Three steel jaws of a robot's gripper slide on this piece, which closes the underside of a 148 mm round housing. Positions count from its axis.
- The jaws run at 60, 180 and 300°. One can press the rim with 10 kN, centred 66 mm out, over many cycles.
- The housing offers M8 threads, 16.5 mm deep, at 30 and 59 mm along each jaw line and 24 mm to either side.
- Two 6 mm dowels stand 4 mm out of the housing at radius 50.6 mm, ±88.3°. They must not drop out.
- Screws pass this piece into round-backed pockets 14.5 mm wide, centred at radius 66.7 mm, at 0, 120 and 240°.
- Grease goes in 26 mm out on each jaw line, through a nipple with a 4 mm shank and a 6 × 1.5 mm head.
- Nothing may stand proud of the outer face. 250 a year.

Sliding jaws and a repeated rim load ask for a strong plate with a hard face. I mill it from 7075-T6 and hard anodise it.

It is 6 mm thick, so the 4.4 mm heads of countersunk M8 screws sink flush and leave metal beneath. The outer pair at a jaw sees 10 × (66 - 30) / (59 - 30) = 12.4 kN, or 6.2 kN a screw, well below their preload of 14 kN.

The two dowel holes are blind, 4.8 mm deep, which leaves 1.2 mm of floor to keep the dowels in. They are 6.05 mm wide, so the plate slips on. These and the nipple holes are plugged for the anodising, which would narrow them by up to 0.05 mm and take away that play.

Three notches 14.5 mm wide continue the housing's pockets. Each nipple hole is 3.97 mm for a press fit, with a seat 2 mm deep that hides the head.

CAD program (build123d, mm):

```python
"""Cover."""

from math import cos, radians, sin, tan
from build123d import *

BODY_D = 148
COVER_T = 6
EDGE = 0.5  # broken edges and lead-ins
SEAM = 0.3  # chamfer on both sides of the seam between body and cover
RUN_OUT = 10  # cuts that open to the outside run on by this much
JAW_ANGLE = 60  # first jaw, from +X
DRILL_POINT = 140
MOUNT_PCD = 5.25 * IN
POCKET_W = 14.5
DOWEL_D = 6
DOWEL_DRILL = 5.8
COVER_SCREW_X = (30, 59)
COVER_SCREW_Y = 24
COVER_HOLE_D, COVER_SINK_D = 9, 17
COVER_DOWEL_X = 44.5
DOWEL_SLIP_D, DOWEL_SLIP_DEPTH, DOWEL_SLIP_DRILLED = 6.05, 4.3, 4.8  # in the cover: blind, so that no dowel can drop out
NIPPLE_R = 26
NIPPLE_D = 4
NIPPLE_PRESS_D, NIPPLE_SEAT_D, NIPPLE_SEAT_DEPTH = 3.97, 6.5, 2
BODY_R = BODY_D / 2
MOUNT_R = MOUNT_PCD / 2
OUTWARD = (Align.MIN, Align.CENTER)


def turned(x, y, angle):
    """A point turned about the gripper's axis."""
    a = radians(angle)
    return (x * cos(a) - y * sin(a), x * sin(a) + y * cos(a))


THIRDS = (0, 120, 240)
COVER_SCREWS = [turned(x, side * COVER_SCREW_Y, JAW_ANGLE + a) for a in THIRDS for x in COVER_SCREW_X for side in (1, -1)]
COVER_DOWELS = [turned(COVER_DOWEL_X, side * COVER_SCREW_Y, side * JAW_ANGLE) for side in (1, -1)]
NIPPLES = [turned(NIPPLE_R, 0, JAW_ANGLE + a) for a in THIRDS]


def point(d):
    """Length of a drill's point."""
    return d / 2 / tan(radians(DRILL_POINT / 2))


def drilled(d, depth, mouth=0, thread=0, thread_depth=0, flat=False):
    """The room of a hole that goes down from z = 0, with its countersink, threaded or reamed length and drill point."""
    top = max(d, thread) / 2
    wall = [(mouth / 2, 0), (top, top - mouth / 2)] if mouth else [(top, 0)]
    if thread:
        wall += [(top, -thread_depth), (d / 2, -thread_depth)]
    with BuildPart() as room:
        with BuildSketch(Plane.XZ):
            Polygon((0, 0), (0, -depth - (0 if flat else point(d))), (d / 2, -depth), *reversed(wall), align=None)
        revolve(axis=Axis.Z)
    return room.part


def screw_pockets():
    """The three round-backed pockets for the heads of the through screws."""
    with BuildSketch() as pockets:
        with PolarLocations(MOUNT_R, 3):
            Circle(POCKET_W / 2)
            Rectangle(RUN_OUT, POCKET_W, align=OUTWARD)
    return pockets.sketch


with BuildPart() as cover:
    with BuildSketch():
        Circle(BODY_R)
        add(screw_pockets(), mode=Mode.SUBTRACT)
    extrude(amount=COVER_T)
    chamfer(cover.faces().sort_by(Axis.Z)[0].edges(), EDGE)
    chamfer(cover.faces().sort_by(Axis.Z)[-1].edges(), SEAM)
    # Holes for screws, grease nipples and dowels
    with Locations(*[Location((x, y, 0), (180, 0, 0)) for x, y in COVER_SCREWS]):
        CounterSinkHole(COVER_HOLE_D / 2, COVER_SINK_D / 2, counter_sink_angle=90)
    with Locations(*[Location((x, y, 0), (180, 0, 0)) for x, y in NIPPLES]):
        add(drilled(NIPPLE_SEAT_D, NIPPLE_SEAT_DEPTH, flat=True), mode=Mode.SUBTRACT)
    with Locations(*[Location((x, y, NIPPLE_SEAT_DEPTH), (180, 0, 0)) for x, y in NIPPLES]):
        add(drilled(NIPPLE_PRESS_D, COVER_T, NIPPLE_D + EDGE), mode=Mode.SUBTRACT)
    with Locations(*[(x, y, COVER_T) for x, y in COVER_DOWELS]):
        add(drilled(DOWEL_DRILL, DOWEL_SLIP_DRILLED, DOWEL_D + 2 * EDGE, DOWEL_SLIP_D, DOWEL_SLIP_DEPTH, flat=True), mode=Mode.SUBTRACT)

result = cover.part
```
